- Holds a 1.6 kg gearmotor above the floor of a small rover's hull. 600 a year.
- Datum: the floor, directly below the centre of the gearhead's front face. x points along the output shaft, away from the motor.
- Gearhead: 52 mm across, axis 30 mm above the floor, 32 mm pilot 3 mm long, four M5 threads on a 40 mm circle at 45° to the vertical.
- Floor: M5 studs at x 16 and 31, y ±27 mm, standing 13 mm high.
- The motor is lowered in with the bracket already on it. On the shaft's axis a 30 mm coupling is already in place from x 22 mm onwards, and a 51 mm pulley from x 42 mm. The bracket must pass both on the way down.
- Loads: 12 N m of motor torque either way; jolts of 3 g, with the motor's centre of mass 69 mm behind its face.
- Dry interior, some warmth from the motor.

A face and a foot at right angles are needed, and stock aluminium angle already has both. I saw 72 mm lengths and mill the holes in 6061-T6, 6 mm thick, 60 mm high, with a 40 mm foot that ends 2 mm short of the pulley.

The upright has a 32 mm bore for the pilot and four 5.3 mm holes. At the bore only 40 mm of width remains, or 240 mm³ of section modulus. A 3 g jolt bends it with 1.6 × 9.81 × 3 × 0.069 = 3.2 N m, which is 13 MPa.

Motor torque goes into studs 54 mm apart: 12 / 0.054 = 222 N up on one side and down on the other.

An uncut foot would strike the coupling on the way down. A notch 34 mm wide, open at the toe and starting at x 18, passes the 30 mm coupling with 2 mm each side. Its inner corners have a 6 mm radius, which suits an end mill.

The part in FreeCAD (millimetres):

```python
"""Motor bracket. Origin: on the floor, under the middle of the gearhead's face."""

import math
import FreeCAD as App
import Part
from FreeCAD import Vector

PLATE = 3
CLEAR = {3: 3.4, 4: 4.5, 5: 5.5, 6: 6.6}
TYRE_D = 196
AXLE_Z = TYRE_D / 2
TUB_BOTTOM = 65
FLOOR = TUB_BOTTOM + PLATE
MOTOR_PILOT = 32
MOTOR_CIRCLE = 40
ANGLE_H, ANGLE_FOOT, ANGLE_T, ANGLE_L, ANGLE_NOTCH = 60, 40, 6, 72, (22, 34, 6)
MOTOR_STUDS = [(x, y) for x in (16, 31) for y in (-27, 27)]
ACROSS = App.Rotation(Vector(1, 1, 1), 120)  # x along y, y along z, z along x


def ring(radius, count, start=0):
    """Points evenly spaced on a circle."""
    turns = [math.radians(start + 360 * k / count) for k in range(count)]
    return [(radius * math.cos(a), radius * math.sin(a)) for a in turns]


MOTOR_HOLES = ring(MOTOR_CIRCLE / 2, 4, 45)


def holes(points, d, depth, place=App.Placement()):
    """Cylinders to cut as holes, from the plane of place along its z."""
    return [
        Part.makeCylinder(d / 2, depth, Vector(x, y, 0)).transformed(place.toMatrix())
        for x, y in points
    ]


face = App.Placement(Vector(0, 0, AXLE_Z - FLOOR), ACROSS)

foot = Part.makeBox(ANGLE_FOOT, ANGLE_L, ANGLE_T, Vector(0, -ANGLE_L / 2, 0))
wall = Part.makeBox(ANGLE_T, ANGLE_L, ANGLE_H, Vector(0, -ANGLE_L / 2, 0))
bracket = foot.fuse(wall).removeSplitter()

sink_r = MOTOR_PILOT / 2 + 0.3
sink = Part.makeCone(sink_r, 0, sink_r).transformed(face.toMatrix())
bracket = bracket.cut(holes([(0, 0)], MOTOR_PILOT, ANGLE_T, face) + [sink])
bracket = bracket.cut(holes(MOTOR_HOLES, 5.3, ANGLE_T, face))
bracket = bracket.cut(holes(MOTOR_STUDS, CLEAR[5], ANGLE_T))

# lets the foot down past the coupling
notch_x, notch_y, notch_r = ANGLE_NOTCH
notch = Part.makeBox(
    2 * notch_x, notch_y, ANGLE_T, Vector(ANGLE_FOOT - notch_x, -notch_y / 2, 0)
)
upright = [e for e in notch.Edges if e.BoundBox.ZLength > ANGLE_T / 2]
notch = notch.makeFillet(notch_r, upright)
bracket = bracket.cut(notch)

result = bracket.removeSplitter()
Part.show(result)
```
